One person hangs a 1.95 kg wall clock on a single screw, without seeing the screw. This part joins the clock to it. Distances are from the wall unless stated.

- The screw has a 4.2 mm shank and a head 8 mm across and 3.5 mm high, with its underside 2.5 mm from the wall.
- The clock's top is a hoop of 6 mm mild steel rod, centreline radius 327 mm. Its rear crown is 23.5 mm from the wall.
- An inner hoop, 526 mm outside, must stay clear.
- The clock also leans on the wall about 645 mm below the screw.
- It must carry 77 N, four times the clock's weight.
- The clock must not come off if it is pulled forward.
- 2,000 a year.

A keyhole lets the user hook the clock on blind: the head passes an 11 mm entry, then the clock drops about 12 mm until the shank meets the top of a 5 mm slot. The 8 mm head then overlaps the slot's sides and holds the tab against a forward pull.

The part is one strip of mild steel, 16 mm wide and 2 mm thick, laser cut and bent once. The tab lies on the wall, and the arm reaches forward 23.5 mm to be welded to the rod's crown. The 2 mm tab slips under the head with 0.5 mm to spare, part of which the powder coat takes. The slot ends 4 mm before the bend, so bending doesn't distort it.

The arm sees at most 77 × 23.5 = 1,810 N mm, or 170 MPa on 10.7 mm³, against a yield of 235. The tab is weaker beside the slot and relies on the clock leaning on the wall below, so I would proof-load it.

CAD program (CadQuery, mm):

```python
"""Hanger. The tab lies on the wall; its arm reaches forward to the back of the outer ring."""

import cadquery as cq

WALL_GAP = 5.5  # behind the movement and its setting wheel
DIAL_T = 0.8
NUMERAL_T = 2
CASE_T = 15.9
CUSHION_T = 1.3
HANGER_W, HANGER_DROP = 16, 21.5
HANGER_T, HANGER_BEND_R = NUMERAL_T, 2
KEY_ENTRY_D, KEY_SLOT_W, KEY_SLOT_L = 11, 5, 12
CASE_FRONT_Z = WALL_GAP + CASE_T
DIAL_Z = CASE_FRONT_Z + CUSHION_T
RING_Z = DIAL_Z + DIAL_T


def keyhole_tab(length):
    """The hanger's round-ended strip, from the keyhole's entry upward."""
    strip = cq.Workplane("XY").box(HANGER_W, length, HANGER_T, centered=(True, False, False))
    end = cq.Workplane("XY").circle(HANGER_W / 2).extrude(HANGER_T)
    entry = cq.Workplane("XY").circle(KEY_ENTRY_D / 2).extrude(HANGER_T)
    slot = (
        cq.Workplane("XY")
        .center(0, KEY_SLOT_L / 2)
        .slot2D(KEY_SLOT_L + KEY_SLOT_W, KEY_SLOT_W, 90)
        .extrude(HANGER_T)
    )
    return strip.union(end).cut(entry).cut(slot)


top = HANGER_DROP + HANGER_T / 2
arm = (
    cq.Workplane("XY", origin=(0, HANGER_DROP, 0))
    .box(HANGER_W, HANGER_T, RING_Z, centered=(True, True, False))
)
part = keyhole_tab(top).union(arm)
for corner, radius in (((0, top - HANGER_T, HANGER_T), HANGER_BEND_R), ((0, top, 0), HANGER_BEND_R + HANGER_T)):
    part = part.edges("|X").edges(cq.selectors.NearestToPointSelector(corner)).fillet(radius)

result = part
```
